Design the top cover of a small indoor flying toy. It is the face of the product, in a glossy colour that changes each season. Heights are from the plane on which it is mounted; positions are from the body centre.

- Mounting: 1.4 mm screws rise 3.6 mm through that plane at (25.8, 4.2) and its three quarter turns. Round each is a socket 3.4 mm wide and 1 mm deep, with its floor on the plane.
- Below it, four lobes of the frame end 33.7 mm out on the x and y axes, with end walls 0.2 mm high.
- Round lights 4 mm across leave three lobes, and a 4.9 mm tube the fourth, all centred 1.3 mm below the plane.
- Four rings, radius 28.4 mm and 2.7 mm high, stand 48 mm out on the diagonals. A collar rises from each to the cover's edge, and both follow a cone centred 51 mm out, radius 29.7 mm at ring height, growing 0.17 mm per mm.
- An aerial wire ends 23.5 mm up, 9 mm off centre.
- Top no higher than 37 mm.
- A hand leans on it with 30 N.
- 100,000 a year.

Gloss and a stiff shell under a hand point to ABS, injection moulded in a polished cavity. A new colour then needs only new granulate.

A dome over the aerial rises 31.4 mm and flows into four lobes. The wall is 0.9 mm. Pressed at its crown with 30 N, a dome of about 18 mm radius gives 0.4 x 30 x 18 / (2200 x 0.9²) = 0.12 mm, so the wire stays clear.

Four 3.1 mm bosses stand on the mounting plane. Their 1.0 mm pilot holes are 6.0 mm deep, far beyond the 3.6 mm of screw. Holes of 4.7 mm would do for the screw, but above them each boss would be a solid plug about 3.3 mm across and 1.4 mm high behind the 0.9 mm wall, and would leave a sink mark in the gloss. The deeper holes leave about 1 mm under the sloping face, and 0.8 mm at their low side; the boss's own 1.1 mm wall may show faintly even then, so the first mouldings must be looked at there. The skirts stop 0.1 mm above the frame's end walls, so the bosses seat first. Shallow arches in the skirts pass the lights and the tube with 0.3 mm of play on the diameter. The shell is cut back 0.15 mm from the rings. Each lobe has a round dimple with a blended rim.

The part in build123d (millimetres):

```python
"""Canopy. The plane on which it is mounted is at z = 22.3 (SEAM + WALL)."""

from functools import cache
from math import cos, radians, tan
from build123d import *

ARM = 48
ROTORS = {"rear left": 45, "rear right": 135, "front right": 225, "front left": 315}
LOBES = LEFT, TAIL, RIGHT, NOSE = (0, 90, 180, 270)
WALL = 0.7
DRAFT = tan(radians(1))
RING_OUT = 28.4
SEAM = 21.6
RING_TOP = 25
COLLAR_SHIFT = 3
COLLAR_R = 29.7
COLLAR_LEAN = 0.17
CANOPY_WALL, CANOPY_EDGE = 0.9, 0.45
DOME = [(0.8, 53.7), (6, 52.7), (11.1, 50), (14.8, 45.9), (17.1, 41.4)]
ALONG_LOBE = [*DOME, (18.9, 37.3), (21.3, 33.4), (25, 30.2), (30, 27.9), (35, 25.8), (41, 23.3)]
BETWEEN_LOBES = [*DOME, (18.3, 37.2), (19.2, 33.2), (21.4, 30.1), (27.2, 27.8), (33.5, 25.7), (41, 23.3)]
LOBE_END, LOBE_CORNER, SKIRT_FOOT = 33.7, 0.8, 22.6
DIMPLE_R, DIMPLE_X, DIMPLE_Z, DIMPLE_BLEND = 11.5, 35, 36.3, 1.5
SCREW_LENGTH = 5
PILOT_D = 1
PILOT_DEPTH = 6  # up to the wall, as a solid boss end would sink the gloss
BODY_SCREW, BOSS_D = (25.8, 4.2), 3.1
LAMP_Z = 21
LAMP_D = 4
SHROUD_D = 4.9


def rotor_place(angle):
    return Rot(0, 0, angle) * Pos(ARM, 0, 0)


ROTOR_PLACES = [rotor_place(a) for a in ROTORS.values()]
LOBE_PLACES = [Rot(0, 0, a) for a in LOBES]
BODY_SCREW_PLACES = [lobe * Pos(*BODY_SCREW) for lobe in LOBE_PLACES]


def outline(points, plane=Plane.XZ):
    """A closed sketch through (a, b) or (a, b, corner radius)."""
    with BuildSketch() as sketch:
        Polygon(*[p[:2] for p in points], align=None)
        for a, b, *radius in points:
            if radius:
                fillet(sketch.vertices().sort_by_distance((a, b, 0))[0], radius[0])
    face = sketch.face()
    return plane * (face if face.normal_at().Z > 0 else -face)


def turned(points):
    """A solid about z from (r, z) points."""
    with BuildPart() as part:
        revolve(outline(points), Axis.Z)
    return part.part


def post(d, z0, z1, slope=DRAFT):
    """A round post that is d across at z0 and tapers toward z1."""
    return turned([(0, z0), (d / 2, z0), (d / 2 - slope * abs(z1 - z0), z1), (0, z1)])


def block(x0, x1, y0, y1, z0, z1, slope=DRAFT):
    """A block that has the given sides at z0 and tapers toward z1."""
    lean = slope * abs(z1 - z0)
    with BuildPart() as part:
        for z, inset in ((z0, 0), (z1, lean)):
            with BuildSketch(Plane.XY.offset(z)), Locations(((x0 + x1) / 2, (y0 + y1) / 2)):
                Rectangle(x1 - x0 - 2 * inset, y1 - y0 - 2 * inset)
        loft(ruled=True)
    return part.part


def rod(d, start, way, length):
    with BuildPart() as part:
        with BuildSketch(Plane(start, z_dir=way)):
            Circle(d / 2)
        extrude(amount=length)
    return part.part


def lamp_hole(lobe):
    return (SHROUD_D if lobe == NOSE else LAMP_D) + 0.3


@cache
def bell(inset):
    """The dome flowing into four lobes, inset from the outer face."""
    guides = [Edge.make_spline([Vector(r, 0, z) for r, z in rows], [Vector(1, 0, -0.04), Vector(1, 0, -0.41)]) for rows in (ALONG_LOBE, BETWEEN_LOBES)]
    sections = []
    for k in range(21):
        lobe, gap = [guide @ (k / 20) + (guide % (k / 20)).cross(Vector(0, -inset, 0)) for guide in guides]
        ring = [(gap + (lobe - gap) * cos(radians(2 * a)) ** 2).rotate(Axis.Z, a) for a in range(45, 405, 15)]
        sections.append(Wire(Edge.make_spline(ring, periodic=True, parameters=list(range(25)))))
    with BuildPart() as part:
        add(Solid.make_loft(sections))
        extrude(part.faces().sort_by(Axis.Z)[0], 4, dir=(0, 0, -1))
    return part.part


def dimples(inset):
    with BuildPart() as part:
        with Locations(*[lobe * Pos(DIMPLE_X, 0, DIMPLE_Z) * Rot(90, 0, 0) for lobe in LOBE_PLACES]):
            Sphere(DIMPLE_R + inset)
    return part.part


def collar_cone():
    """The leaning face that a ring's collar and the canopy's edge share."""
    radius = lambda z: COLLAR_R + COLLAR_LEAN * (z - RING_TOP)
    return Pos(COLLAR_SHIFT, 0, 0) * turned([(0, 18), (radius(18), 18), (radius(34), 34), (0, 34)])


@cache
def canopy_room(gap=0):
    end = LOBE_END - CANOPY_WALL - gap
    with BuildPart() as part:
        add(bell(CANOPY_WALL + gap))
        add(dimples(CANOPY_WALL + gap), mode=Mode.SUBTRACT)
        add(block(-end, end, -end, end, SEAM - 1, 60), mode=Mode.INTERSECT)
    return part.part


def ring_shoulder():
    """The room that the canopy leaves round an upper ring."""
    r = RING_OUT + 0.15
    return turned([(0, 18), (r + 0.1, 18), (r, RING_TOP + 0.15, 2.9), (0, RING_TOP + 0.15)])


def lamp_arch(lobe):
    return Rot(0, 0, lobe) * rod(lamp_hole(lobe), (LOBE_END - 3, 0, LAMP_Z), (1, 0, 0), 5)


@cache
def make_canopy():
    with BuildPart() as canopy:
        add(bell(0))
        add(dimples(0), mode=Mode.SUBTRACT)
        fillet(canopy.faces().filter_by(GeomType.SPHERE).edges().filter_by(GeomType.BSPLINE), DIMPLE_BLEND)
        add(block(-LOBE_END, LOBE_END, -LOBE_END, LOBE_END, SKIRT_FOOT, 60), mode=Mode.INTERSECT)
        with Locations(*ROTOR_PLACES):
            add(collar_cone(), mode=Mode.SUBTRACT)
        on_foot = lambda shape: shape.bounding_box().min.Z < SKIRT_FOOT + 0.1
        fillet([e for e in canopy.edges() if on_foot(e) and e.length < 5 and e.bounding_box().size.Z > 2], LOBE_CORNER)
        fillet([e for e in canopy.faces().filter_by(on_foot).edges() if not on_foot(e)], CANOPY_EDGE)
        add(canopy_room(), mode=Mode.SUBTRACT)
        with Locations(*ROTOR_PLACES):
            add(ring_shoulder(), mode=Mode.SUBTRACT)
        for lobe in LOBES:
            add(lamp_arch(lobe), mode=Mode.SUBTRACT)
        # Screw bosses
        boss = post(BOSS_D, SEAM + WALL, 32, -DRAFT)
        for place in BODY_SCREW_PLACES:
            add((place * boss) & canopy_room(-CANOPY_WALL / 2))
        with Locations(*BODY_SCREW_PLACES):
            add(pilot_hole(SEAM + WALL, 1, depth=PILOT_DEPTH), mode=Mode.SUBTRACT)
    return canopy.part


def pilot_hole(z, way, d=PILOT_D, depth=SCREW_LENGTH - 0.3):
    """For a tapping screw that enters at z, with a lead-in."""
    r = d / 2
    return turned([(0, z), (r + 0.2, z), (r, z + way * 0.3), (r - 0.04, z + way * depth), (0, z + way * depth)])


result = make_canopy()
```
